Design the lug that holds a track roller under a tilting conveyor frame. An eccentric turns under the roller and lifts the frame with its pallet.

Take the roller's axis as datum. The cross tube above is 60 wide, with its corners rounded to a radius of 12, and its underside lies 37 mm over the axis. The roller is 52 in diameter and sits on a 20 mm stud, whose shoulder bears on your inner face. The stud's M20 x 1.5 thread starts 24 mm from the shoulder and ends at 41; a thin nut holds it. The roller's middle is 13 mm in front of your face.

The eccentric, 110 in diameter, is wider than the roller and reaches 7 mm past your inner face, so the lug must never touch it. Each roller carries about 8.3 kN upward and 3 kN fore and aft, reversing. We need 60 a year.

The stud decides the thickness. Its thread starts 24 mm from the shoulder, so a 25 mm plate lets the nut clamp on the face before it runs out of thread. S235 plate is laser-cut, and the stud's hole is reamed to 20.1 for a close fit.

The load acts about 25 mm beside the middle of the plate: 8.3 kN x 25 mm = 210 N m. Over a section 44 wide and 25 thick that is 46 MPa, or about 67 MPa with the direct load and the fore and aft push, well within S235. A width of 44 also fits on the 60 mm tube, with room for a weld on each side. The tube is flat over only 36 mm, so each edge of the lug stands 4 mm out under a rounded corner; the gap there is 0.7 mm, and the weld fills it.

The eccentric always touches the roller's circle, 26 mm from the axis. If the lower end of the lug stays inside that circle, nothing can meet. So its bottom corners are cut off, and the furthest point lies 23.4 mm from the axis, which leaves 2.6 mm.

The part in FreeCAD (millimetres):

```python
"""Track lug. Its lower end stays inside the circle of its roller, clear of the eccentric"""

import FreeCAD as App
import Part
from FreeCAD import Vector

X = Vector(1, 0, 0)
RAIL = (60, 100, 3)
RAIL_TOP = 27
RAIL_BOTTOM = RAIL_TOP - RAIL[1]
RAIL_FOOT = (120, 60, 8)
REAR_TUBE = (60, 60, 8, 12)
REAR_TUBE_Z = RAIL_BOTTOM - RAIL_FOOT[2] - REAR_TUBE[1] / 2
TRACK_Z = -178
TRACK_LUG = 25


def drill(shape, d, points, way, deep):
    """Holes that go through; one of a thread's diameter is tapped."""
    return shape.cut([Part.makeCylinder(d / 2, deep, p, way) for p in points])


def across(shape, d, points, thick):
    """Holes at (y, z) through a plate that lies about the plane x = 0."""
    return drill(shape, d, [Vector(-thick / 2, y, z) for y, z in points], X, thick)


top = REAR_TUBE_Z - REAR_TUBE[1] / 2 - TRACK_Z
corners = [(-10, -21), (10, -21), (22, -8), (22, top), (-22, top), (-22, -8)]
outline = Part.makePolygon([Vector(-TRACK_LUG / 2, y, z) for y, z in corners + corners[:1]])
lug = Part.Face(outline).extrude(X * TRACK_LUG)
lug = across(lug, 20.1, [(0, 0)], TRACK_LUG)

result = lug
Part.show(result)
```
